Design the panel that widens the right side of a mannequin's chest. It lies under the skin, 3.7 mm beneath the supplied body surface, and moves 37 mm straight outward.

Datum: the body's axis at the thigh hem. The drive's flat face is 82 mm to the right, centred at a height of 497 mm, 17 mm wide, with M4 threads 12.5 mm above and below the centre. From its middle a 5 mm screw, which turns but doesn't move outward, sticks out to 117 mm from the axis, and a nut head, 10 mm across flats and 5 mm thick, sits on the face.

The body is about 140 mm wide to this side at the drive and 164 mm at 610 mm height. A short arm hangs there: 104 mm from front to back, centred on the axis, its underside at 568 mm. The panel must pass it at any setting. It should reach from 468 to 625 mm where it can. Skin 30 N, hand 50 N. 100 sets a year.

An arm in the path and a screw through the middle shape this panel. Above 562 mm everything in front of a line 58 mm behind the axis is cut away, with a 36 mm corner radius. The panel so passes about 6 mm under the arm and 6 mm behind it, and a strip still supports the skin behind the armpit up to 625 mm.

At rest the drive's screw stands 35 mm out of its face. The boss is therefore bored 12.6 mm wide and 38 mm deep, which swallows screw and nut head. The boss is 17 x 37 mm, so about 2 mm of wall is left beside the bore. The two M4 screws clamp 3 mm of nylon and are reached from outside through 8.4 mm bores.

The wall is 7 mm at the boss, which stiffens it against a hand, and thins to about 3 mm at the top of the strip. With a deep bore, a free-form face and 100 a year, PA12 powder printing needs neither slides nor a mould.

The model, in CadQuery:

```python
"""Chest shell right."""

import math
import cadquery as cq

FIGURE = [  # height, half width, depth in front, depth behind, fullness of the section
    (0, 177, 86, 88, 2.5), (60, 178, 90, 94, 2.5), (120, 179, 92, 106, 2.5), (160, 180, 92, 124, 2.5), (210, 174, 97, 130, 2.5),
    (272, 164, 100, 112, 2.4), (320, 151, 98, 95, 2.4), (360, 135, 95, 87, 2.3), (390, 122, 92, 84, 2.3), (412, 118, 91, 83, 2.3),
    (445, 125, 92, 86, 2.3), (475, 131, 94, 90, 2.4), (510, 145, 99, 95, 2.5), (560, 155, 104, 101, 2.6), (610, 164, 97, 104, 2.8),
    (660, 167, 82, 100, 3.0), (705, 167, 68, 90, 2.8), (728, 167, 60, 81, 2.5), (740, 159, 57, 76, 2.3), (751, 134, 55, 72, 2.2),
    (762, 103, 55, 68, 2.1), (772, 83, 55, 65, 2.1), (784, 69, 56, 62, 2.0), (802, 58, 58, 58, 2.0), (835, 59, 59, 59, 2.0), (864, 63, 63, 63, 2.0)]
BREAST_X, BREAST_H, BREAST_R, BREAST_RISE, BREAST_OUT = 78, 562, 70, 110, 9  # with the cups drawn in, the bust is nearly flat
COVER_T, SKIN_T, SHELL_T, SKIN_PLAY = 1, 2.5, 2.5, 0.2  # the skin is of Shore 00-30: with the cover it presses up to 30 N on a shell
SHELL_DEPTH = COVER_T + SKIN_T + SKIN_PLAY
STUB_X = 167
STUB_HIGH = 158
STUB_WIDE = 104
ARMPIT_H, ARMPIT_Y, ARMPIT_R = 562, 58, 36  # the chest's side shells pass under and behind the stubs, at any width of the shoulders
LEVEL_TOP, LEVEL_T = 534, 6  # top and thickness of the chest's plate
TWIN_REACH = 117
BLOCK_H = 62
SEAT_SCREW = 12.5
SEAT_X = 82  # reach of the crosshead's face
SEAT_H = LEVEL_TOP - LEVEL_T - BLOCK_H / 2  # the drive hangs under the plate
LOW, HIGH = (468, -30, 32), (625, -19, 30)  # height and two angles of the lower edge; the same of the upper edge
BOSS_W = 17
BOSS_RIM = 6
BOSS_GRIP = 3
BOSS_BORE = 8.4
SHELL_ROOT_T = 7
SHELL_TAPER = 90
CLEAR_M4 = 4.5


def figure(h):
    """Half width, front depth, back depth and fullness at a height, on curves that never overshoot the rows."""
    k = max(i for i, r in enumerate(FIGURE[:-1]) if r[0] <= h)
    rate = lambda j, i: (FIGURE[j + 1][i] - FIGURE[j][i]) / (FIGURE[j + 1][0] - FIGURE[j][0])

    def slope(j, i):
        p, q = rate(max(j - 1, 0), i), rate(min(j, len(FIGURE) - 2), i)
        return 2 * p * q / (p + q) if p * q > 0 else 0

    a, b = FIGURE[k], FIGURE[k + 1]
    t, step = (h - a[0]) / (b[0] - a[0]), b[0] - a[0]
    return [(1 + 2 * t) * (1 - t) ** 2 * a[i] + t * (1 - t) ** 2 * step * slope(k, i) + t * t * (3 - 2 * t) * b[i] + t * t * (t - 1) * step * slope(k + 1, i) for i in (1, 2, 3, 4)]


def outside(p):
    """Above zero outside the body, below zero inside."""
    x, y, h = p
    half_width, front, back, n = figure(h)
    depth = front if y < 0 else back
    if y < 0:
        up = (h - BREAST_H) / (BREAST_RISE if h > BREAST_H else BREAST_R)
        depth += BREAST_OUT * max(1 - ((abs(x) - BREAST_X) / BREAST_R) ** 2 - up * up, 0) ** 1.6
    return abs(y) ** n - depth ** n * (1 - abs(x / half_width) ** n)


def sunk(p, depth):
    """The point that lies so deep under a point of the body's surface."""
    e = 0.05
    rise = [outside([v + e * (i == k) for i, v in enumerate(p)]) - outside([v - e * (i == k) for i, v in enumerate(p)]) for k in range(3)]
    return cq.Vector(*p) - cq.Vector(rise[0], rise[1] * (abs(p[1]) > e), rise[2]).normalized() * depth


def spread(points, count):
    """So many places along a line of points, evenly apart, as fractions of its list."""
    run = [0]
    for a, b in zip(points, points[1:]):
        run.append(run[-1] + math.dist(a, b))
    places = []
    for k in range(count + 1):
        s = run[-1] * k / count
        i = min(sum(r <= s for r in run), len(run) - 1) - 1
        places.append((i + (s - run[i]) / (run[i + 1] - run[i])) / (len(run) - 1))
    return places


def on_body(angle, h):
    """Where a level ray from the body's inside meets its surface."""
    near, far, (u, v) = 0, 200, (math.cos(math.radians(angle)), math.sin(math.radians(angle)))
    for _ in range(24):
        r = (near + far) / 2
        near, far = (near, r) if outside((r * u, r * v, h)) > 0 else (r, far)
    return near * u, near * v, h


def shell_points(low, high, count=18):
    """Rows of points on the body between a shell's lower and upper edge, drawn in at its corners."""
    def point(u, f):
        h, first, last = (a + (b - a) * f for a, b in zip(low, high))
        return on_body(first + (last - first) * u, h)

    def lookup(table, t):
        k = min(int(t * count), count - 1)
        return table[k] + (table[k + 1] - table[k]) * (t * count - k)

    ups, overs = spread([point(0.5, k / 60) for k in range(61)], count), spread([point(k / 60, 0.5) for k in range(61)], count)
    steps = [2 * k / count - 1 for k in range(count + 1)]
    draw_in = lambda u, v: 1 - 0.06 * (u * v) ** 4
    return [[point(lookup(overs, (u * draw_in(u, v) + 1) / 2), lookup(ups, (v * draw_in(u, v) + 1) / 2)) for u in steps] for v in steps]


def patch(rows):
    """A smooth face through rows of points."""
    wires = [cq.Wire.assembleEdges([cq.Edge.makeSpline(row, parameters=list(range(len(row))))]) for row in rows]
    return cq.Solid.makeLoft(wires).Faces()[0]


def wall(outer, inner):
    """The solid between two faces."""
    sides = [cq.Face.makeRuledSurface(a, b) for a, b in zip(outer.Edges(), inner.Edges())]
    return cq.Solid.makeSolid(cq.Shell.makeShell([outer, inner, *sides])).fix()


def seat_plane(out=0):
    """A workplane on the boss's seat, or so far out from it."""
    return cq.Workplane("YZ", origin=(SEAT_X + out, 0, SEAT_H))


# A panel under the skin. It thickens inward toward a boss, which reaches in to its seat and takes two M4 screws from outside.
points = shell_points(LOW, HIGH)
over_boss = min((p for row in points for p in row), key=lambda p: math.hypot(p[1], p[2] - SEAT_H))
swell = lambda p: (SHELL_ROOT_T - SHELL_T) * math.exp(-(math.dist(p, over_boss) / SHELL_TAPER) ** 2)
outer, middle, inner = (patch([[sunk(p, SHELL_DEPTH + SHELL_T * f + swell(p) * (f == 1)) for p in row] for row in points]) for f in (0, 0.5, 1))

post = seat_plane().rect(BOSS_W, 2 * (SEAT_SCREW + BOSS_RIM)).extrude(90).edges("|X").fillet(4)
boss = min(post.val().split(middle).Solids(), key=lambda s: s.Center().x)

screws = [(0, -SEAT_SCREW), (0, SEAT_SCREW)]
panel = (
    cq.Workplane(obj=wall(outer, inner))
    .union(cq.Workplane(obj=boss))
    .cut(seat_plane().pushPoints(screws).circle(CLEAR_M4 / 2).extrude(BOSS_GRIP))
    .cut(seat_plane(BOSS_GRIP).pushPoints(screws).circle(BOSS_BORE / 2).extrude(90))
)

# Its boss is bored for the nut's head and the end of the twin screw.
panel = panel.cut(seat_plane().circle(12.6 / 2).extrude(TWIN_REACH - SEAT_X + 3))

armpit = (
    cq.Workplane("YZ")
    .center(ARMPIT_Y - STUB_WIDE, ARMPIT_H + STUB_HIGH / 2)
    .rect(2 * STUB_WIDE, STUB_HIGH)
    .extrude(2 * STUB_X)
    .edges("|X")
    .fillet(ARMPIT_R)
)
piece = panel.cut(armpit)

result = piece.mirror("YZ")
```
